The rotor of a small servomotor turns at up to 5,000 rpm and has to be balanced at both ends. This part supplies the metal that is removed, and is the stop for the magnets.
- It is pressed on a knurled shaft, 16.06 mm across the knurl.
- It fills the 3 mm between a shaft collar, 19 mm across, and the end of the rotor core; the same part goes on the other end.
- Magnets lie round the core from 24.6 to 29.9 mm in diameter, and each row is set against the ring's face.
- It must not lead the magnets' flux past the air gap.
- The stator's bore round it is 31 mm.
- Up to about 100 °C.
- 40,000 a year.

Steel would short-circuit the magnets' ends, so the ring has to be non-magnetic. It should also be heavy, to make a small drilled hole count. Brass C360 does both and cuts fast. I turn the ring from tube, part it off and face the second side.

It is 29 mm across. That covers most of the magnets' ends and stays 1 mm clear of the stator's bore all round. The 3 mm thickness fills the place between collar and core.

A hole of 3 mm, 2 mm deep, at a radius of 12 mm takes out 0.12 g, a correction of 1.4 g mm. There the drill passes the shaft's collar with 1 mm to spare.

The 16 mm bore is held to H7 and grips the knurl with about 0.06 mm of interference. All four edges have 0.4 mm chamfers; those at the bore lead it on to the knurl from either side, so it can't be fitted the wrong way round.

The part in CadQuery (millimetres):

```python
"""Balance ring. The rotor is balanced by drilling into these."""

import cadquery as cq

LEAD_IN = 0.4
CORE_BORE = 16
BALANCE_OD, BALANCE_T = 29, 3

ring = (
    cq.Workplane("XY")
    .circle(BALANCE_OD / 2)
    .circle(CORE_BORE / 2)
    .extrude(BALANCE_T)
    .faces("<Z or >Z")
    .edges()
    .chamfer(LEAD_IN)
)

result = ring
```
